This wheel takes 1.1 N m at a servo's stall and passes it to a pinion fixed in its middle. It turns at 204 rpm, in grease.

All heights are measured down from the underside of two bush flanges, one on our axis and one 9.15 mm away, each 4.2 mm across.
- Driver, on the far bush's axis: 12 teeth, module 0.3, 20°, shift +0.4, from 0.05 to 2.75 mm.
- Our pinion: 10 teeth, module 0.5, shift +0.4. Its end, turned to 5.6 mm, reaches from 2.35 up to 0.05 mm.
- Output shaft, 11 mm from our axis on the other side: 6.6 mm across, with its gear's teeth from 2.7 mm down.

The step is 49:12. Make 20,000 a year.

Room decides most of this wheel. With 49 teeth and a −0.4 shift it is 15.06 mm across, which leaves 0.17 mm to the output shaft. Its teeth reach under the far bush's flange, so the top face lies 0.2 mm below the pinion's end and passes the flange with 0.25 mm to spare.

The face is 2.1 mm wide. At stall it carries 1,100 / 7.35 = 150 N, or 150 / (2.1 × 0.3) = 238 MPa nominal, with more at the root. That calls for 16MnCr5, hobbed and case-hardened.

The hole is broached to the pinion's own tooth form, 0.03 mm tight, so the torque goes through teeth and not through friction. The top has a dish 11 mm across and 0.4 mm deep, which leaves 1.7 mm of grip on the pinion.

CAD program (CadQuery, mm):

```python
"""Wheel 3. Here z = 0 is its underside, 2.35 mm below the bush flanges, and z points up toward them."""

import math
import cadquery as cq

STAGE_3 = (0.3, 12, 49)
STAGE_4 = (0.5, 10, 34)
PRESSURE_ANGLE, SHIFT, ROOT_R = 20, 0.4, 0.38  # pinions are shifted out, wheels in; shift and root radius in modules
BACKLASH = 0.01  # off each gear's teeth


def pinion_of(stage):
    return stage[0], stage[1], SHIFT


def wheel_of(stage):
    return stage[0], stage[2], -SHIFT


def tip_d(gear):
    module, teeth, shift = gear
    return module * (teeth + 2 + 2 * shift)


def root_d(gear):
    return tip_d(gear) - 4.5 * gear[0]


def mesh_turn(stage):
    """Turns a wheel so that a gap faces +x."""
    return 180 / stage[2]


PRESS = 0.03
WHEEL_3_T = 2.1
STUB_3 = (5.6, 4.6)
DISH_D, DISH_H = 11, 0.4


def polar(radius, degrees):
    return radius * math.cos(math.radians(degrees)), radius * math.sin(math.radians(degrees))


def flank(gear, top_d=None, bottom_d=None):
    """Radius and half angle of a tooth's side, from the top of its root radius (or from bottom_d) to its tip."""
    module, teeth, shift = gear
    alpha, pitch_r = math.radians(PRESSURE_ANGLE), module * teeth / 2
    base_r, top_r = pitch_r * math.cos(alpha), (top_d or tip_d(gear)) / 2
    foot_r = bottom_d / 2 if bottom_d else root_d(gear) / 2 + ROOT_R * module
    thick = module * (math.pi / 2 + 2 * shift * math.tan(alpha)) - BACKLASH

    def half_angle(radius):
        roll = math.acos(min(base_r / radius, 1))
        return math.degrees(thick / (2 * pitch_r) + math.tan(alpha) - alpha - math.tan(roll) + roll)

    return [(r, half_angle(r)) for r in (foot_r + (top_r - foot_r) * k / 4 for k in range(5))]


def teeth_outline(gear, top_d=None, bottom_d=None, turn=0):
    """Involute teeth all round, the first centred on +x; their roots are rounded unless they are cut off at bottom_d."""
    side, step = flank(gear, top_d, bottom_d), 360 / gear[1]
    foot, top, blend = side[0], side[-1], 0 if bottom_d else ROOT_R * gear[0]
    root = foot[0] - blend, foot[1] + math.degrees(blend / foot[0])
    outline = cq.Workplane("XY").moveTo(*polar(root[0], turn - root[1]))
    for k in range(gear[1]):
        mid = turn + k * step
        if blend:
            outline = outline.radiusArc(polar(foot[0], mid - foot[1]), blend)
        outline = (
            outline.spline([polar(r, mid - half) for r, half in side[1:]], includeCurrent=True)
            .threePointArc(polar(top[0], mid), polar(top[0], mid + top[1]))
            .spline([polar(r, mid + half) for r, half in side[-2::-1]], includeCurrent=True)
        )
        if blend:
            outline = outline.radiusArc(polar(root[0], mid + root[1]), blend)
        outline = outline.threePointArc(polar(root[0], mid + step / 2), polar(root[0], mid + step - root[1]))
    return outline.close()


def stub_hole(stage, next_stage, stub_d, pilot):
    """The broached hole of a stage's wheel, which grips the next stage's pinion."""
    return teeth_outline(pinion_of(next_stage), stub_d - PRESS, pilot, turn=-mesh_turn(stage))


dish = cq.Solid.makeCone(DISH_D / 2 - DISH_H, DISH_D / 2, DISH_H, pnt=cq.Vector(0, 0, WHEEL_3_T - DISH_H))

result = (
    teeth_outline(wheel_of(STAGE_3))
    .extrude(WHEEL_3_T)
    .cut(cq.Workplane(obj=dish))
    .cut(stub_hole(STAGE_3, STAGE_4, *STUB_3).extrude(WHEEL_3_T))
)
```
